We need grip for the mower's two driven wheels on wet lawn, up to 40% slope. The wheel is PP. Its rim is 44 mm wide, with a radius of 109.7 at the back edge and 109.2 at the front; the rim wall is about 3 mm thick. Your part must never creep round it or peel off.

The axle is 120 mm above ground, so that is the outer radius. Behind the rim's back edge there are only 2 mm before the moving hood can touch; in front, stay within 2 mm of the rim's face. Each wheel carries 46 N and pushes with 75 N at peak. It turns on the spot many times a day and should not tear the turf. Make it for 100,000 wheels a year.

Creeping and peeling rule out a ring that is stretched on, so the tread is TPE moulded directly onto the PP rim, where it bonds. It also wraps 1 mm thick round the rim's back edge, which guards the edge of the bond.

The band reaches a radius of 115 mm in the middle and 114.6 at the sides. Lugs stand 5 mm above it to the full 120. There are two rows of 20, offset by half a pitch, so a lug meets the ground every 2π x 120 / 40 = 19 mm and the wheel rolls evenly.

Each lug narrows from about 4.9 mm at the band to 2.4 at its tip. The narrow tip bites at only 46 N of wheel load; the wider foot resists the push.

The mould parts between the two rows. That is why each row gets slightly narrower from the middle outward: both halves draw straight off.

The part in build123d (millimetres):

```python
"""Tread. Moulded onto the wheel: two staggered rows of lugs.

z is the axle and runs outward; the rim's back edge lies at z = 32 and its face at z = 76.
"""

from build123d import *

AXLE_Z = 120
TYRE_Z, TREAD_R, RIM_R, LUGS = (31, 76), 115, 109.5, 20


def polygon(points, radii=()):
    """A face through points in space; radii round its corners."""
    face = Face(Wire.make_polygon(points))
    for point, r in zip(points, radii):
        if r:
            face = face.fillet_2d(r, [min(face.vertices(), key=lambda v: (Vector(v) - Vector(point)).length)])
    return face


def half_section(*corners):
    """The sketch of a round piece: corners (r, z) or (r, z, radius)."""
    return polygon([(c[0], 0, c[1]) for c in corners], [c[2] if len(c) > 2 else 0 for c in corners])


TYRE_MID = sum(TYRE_Z) / 2

back, front = TYRE_Z
with BuildPart() as tread:
    revolve(half_section((RIM_R + 0.2, back + 1), (RIM_R - 2, back + 1), (RIM_R - 2, back), (TREAD_R - 0.4, back), (TREAD_R, TYRE_MID), (TREAD_R - 0.4, front - 2), (RIM_R + 1.5, front - 2), (RIM_R + 1.3, front), (RIM_R - 0.3, front)), Axis.Z)
    for end, start in ((front, 0), (back, 180 / LUGS)):
        lug = [polygon([(RIM_R + 1, -3.6 + g, z), (AXLE_Z - g, -1.2 + g, z), (AXLE_Z - g, 1.2 - g, z), (RIM_R + 1, 3.6 - g, z)]).outer_wire() for z, g in ((TYRE_MID, 0), (end, 0.3))]
        with PolarLocations(0, LUGS, start):
            add(Solid.make_loft(lug, ruled=True))

result = tread.part
```
